This part keeps weed and gravel off the starboard propeller of a bait boat, and may touch first when the boat is set down ashore. Dimensions are in mm: x from the propeller's axis to starboard, y forward from the boat's stern edge, z up from the ground.

- Propeller: 32 across, axis at z 24.5, between y 38 and 52. Water must reach it freely from ahead and leave astern.
- Motor pod: 34 across on the same axis, from y 65 forward; its cap tapers back to y 53.
- Hull bottom: z 41.8 at x 0, rising 4.7 degrees to starboard; beside the rear fixing point its edge is rounded off from about x 33. Over the propeller an arch is hollowed out of it, from x -27 to 19, which runs out by y 76. From y 84 forward a skirt 40.4 wide, centred on x 0, hangs from it round the pod, down to z 31.5.
- Fixing points in the hull: ST2.2 screws, driven upward, at x ±33, y 32.5 and x ±29.5, y 95.
- Load ashore: up to 17 N upward, on stones.
- Fresh water and sun. 30,000 a year.

The guard is a trough under the propeller with two arms that run forward beside the pod. Seen from below it is a U, open ahead, so water flows in along the pod. The underside rises at 27 degrees from y 55, which leaves a short foot and keeps the arms clear of stones.

The floor is 2.5 mm thick. The blade tips turn at z 8.5, so they clear it by 6 mm. Five slots, roughly 7 to 12 mm wide, let water through the floor and sides and hold back larger stones and weed that lies across them. A thin stem can slip through end-on, and weed that drifts in from ahead is not held back. So the guard as drawn does not yet keep weed off the propeller. Three bars must be added across the mouth under the pod, at x 0 and ±8, each 2 mm wide and 2.5 mm deep. They run from the floor's front edge forward and up the 27 degree slope, and end 1 mm below the pod. The 6 mm gaps between them let water in, weed that lies across them can slide down under the floor, and they leave the same two-part mould. A thin stem can still pass between them end-on, and what they cost in thrust must be tried afloat.

ABS is tough enough for a knock on gravel, and the shape is drafted to leave a two-part mould up and down. The top is cut to the hull's 4.7 degree slope so that it meets the bottom; only the outer 4 mm of the rear starboard tab lies under the hull's rounded edge. Four tabs, 2 mm thick, take the screws from below. The heads stand in the open under the tabs, and beside the rear two the trough's side is hollowed to let head and screwdriver pass.

The model, in FreeCAD:

```python
"""Starboard guard."""

import math
import FreeCAD as App
import Part
from FreeCAD import Vector

WALL = 2.5  # hull, deck and guards
DRAFT = 0.75
SMALL_CLEAR_D = 2.4
KEEL_Z = 36
DEADRISE = 4.7
POD_X = 71
GUARD_YS, GUARD_HALVES, GUARD_THROAT_X, GUARD_THROAT_Y = (25, 102), (33.2, 24.8), 16.5, 54
GUARD_THROAT_RISE = 27
GUARD_SECTION = (0, 0), (0.42, 3.8), (0.72, 12.5), (0.92, 28), (1, 48)  # share of the half-width, and height
GUARD_TABS, GUARD_TAB_D, GUARD_TAB_T, GUARD_CHEEK = ((33, 32.5), (29.5, 95)), 7.5, 2, (29, 40)
GUARD_SLOTS, GUARD_SLOT_YS, GUARD_SLOT_Z = ((0, 7.8), (11.7, 7.2), (24.9, 12)), (29, 50), 21  # offset from the axis and width
SIDES = -1, 1


def tan(degrees):
    return math.tan(math.radians(degrees))


def peg(d, root, tip):
    """A drafted round on the z axis: d across at the height tip, thicker toward root."""
    length = abs(tip - root)
    return Part.makeCone(d / 2 + length * tan(DRAFT), d / 2, length, Vector(0, 0, root), Vector(0, 0, tip - root))


def pad(width, length, radius, root, tip, draft=DRAFT):
    """A drafted block with round corners: width x length at the height tip, larger toward root."""
    x, y = width / 2 - radius, length / 2 - radius
    corners = (x, y, 0), (-x, y, 90), (-x, -y, 180), (x, -y, 270)
    wires = []
    for z, grow in ((root, abs(tip - root) * tan(draft)), (tip, 0)):
        r = radius + grow
        edges = []
        for i, (cx, cy, angle) in enumerate(corners):
            nx, ny, _ = corners[(i + 1) % 4]
            out = ((0, r), (-r, 0), (0, -r), (r, 0))[i]
            edges.append(Part.makeCircle(r, Vector(cx, cy, z), Vector(0, 0, 1), angle, angle + 90))
            edges.append(Part.makeLine(Vector(cx + out[0], cy + out[1], z), Vector(nx + out[0], ny + out[1], z)))
        wires.append(Part.Wire(edges))
    return ruled(*wires)


def ruled(*wires):
    return Part.makeLoft(list(wires), True, True)


def spline(points):
    curve = Part.BSplineCurve()
    curve.interpolate(points)
    return curve.toShape()


def bottom_z(x):
    """Height of the hull's bottom in the straight run aft; here x is measured from the boat's centre line, which lies POD_X to port of the propeller's axis."""
    return KEEL_Z + abs(x) * tan(DEADRISE)


def guard_body(wall, past=2, cheek=GUARD_CHEEK[0], lean=1):
    """The guard's trough as a solid, or the room inside it, running past its ends; the room narrows to a cheek behind each rear tab."""
    top = GUARD_SECTION[-1][1]
    wires = []
    for y in (GUARD_YS[0] - past, GUARD_YS[1] + past):
        half = GUARD_HALVES[0] + (GUARD_HALVES[1] - GUARD_HALVES[0]) * (y - GUARD_YS[0]) / (GUARD_YS[1] - GUARD_YS[0])
        points = [((half - wall) * u, z + wall * (1 - z / top) + wall / 4 * (z == top)) for u, z in GUARD_SECTION]
        section = [Vector(x, y, z) for x, z in [(-x, z) for x, z in points[:0:-1]] + points]
        wires.append(Part.Wire([spline(section), Part.makeLine(section[-1], section[0])]))
    body = ruled(*wires)
    if wall:
        block = pad(20, 2 * (GUARD_CHEEK[1] - (cheek - GUARD_CHEEK[0])), 2, 0, top + 1, lean)
        body = body.cut([block.translated(Vector(side * (cheek + 10), 0, 0)) for side in SIDES])
    return body


def guard_seat(side):
    """The hull's bottom over a guard."""
    return App.Placement(Vector(0, 0, bottom_z(POD_X)), App.Rotation(Vector(0, 1, 0), -side * DEADRISE))


def guard_tabs(side):
    return [(hand * x, y, bottom_z(POD_X + side * hand * x) - GUARD_TAB_T) for x, y in GUARD_TABS for hand in SIDES]


def guard_slots():
    rear, front = GUARD_SLOT_YS
    return [
        pad(width - 0.6, front - rear - 0.6, 1.5, -1, GUARD_SLOT_Z, 1).translated(Vector(hand * x, (rear + front) / 2, 0))
        for x, width in GUARD_SLOTS
        for hand in (SIDES if x else (1,))
    ]


rear, front = GUARD_YS
top, edges = GUARD_SECTION[-1][1], []
for z in (-1, top):
    lean = (top - z) * tan(1)
    flank = (0.7 * GUARD_THROAT_X + lean, GUARD_THROAT_Y + 12 - lean)
    throat = [
        Vector(-GUARD_THROAT_X - lean, front - lean, z),
        Vector(-flank[0], flank[1], z),
        Vector(0, GUARD_THROAT_Y - lean, z),
        Vector(flank[0], flank[1], z),
        Vector(GUARD_THROAT_X + lean, front - lean, z),
    ]
    outline = Part.makePolygon([
        throat[-1],
        Vector(50, front - lean, z),
        Vector(50, rear - 0.5 + lean, z),
        Vector(-50, rear - 0.5 + lean, z),
        Vector(-50, front - lean, z),
        throat[0],
    ])
    edges.append(Part.Wire([spline(throat)] + outline.Edges))

guard = guard_body(0)
guard = guard.fuse([
    pad(GUARD_TAB_D + 4, GUARD_TAB_D, GUARD_TAB_D / 2 - 0.2, top - 1, z).translated(Vector(x - math.copysign(2, x), y, 0))
    for x, y, z in guard_tabs(1)
]).removeSplitter()
guard = guard.common(ruled(*edges))
guard = guard.cut(guard_body(WALL, 3))
rise = App.Placement(Vector(0, GUARD_THROAT_Y + 1, 0), App.Rotation(Vector(1, 0, 0), GUARD_THROAT_RISE))
guard = guard.cut(Part.makeBox(100, 200, 20, Vector(-50, -100, -20)).transformed(rise.toMatrix()))
guard = guard.cut(Part.makeBox(100, 300, 20, Vector(-50, -150, 0)).transformed(guard_seat(1).toMatrix()))
guard = guard.cut(guard_slots())
guard = guard.cut([peg(4.8, top / 4, z).translated(Vector(x, y, 0)) for x, y, z in guard_tabs(1)])
guard = guard.cut([peg(SMALL_CLEAR_D, z - 1, top).translated(Vector(x, y, 0)) for x, y, z in guard_tabs(1)])

result = guard.removeSplitter()
Part.show(result)
```
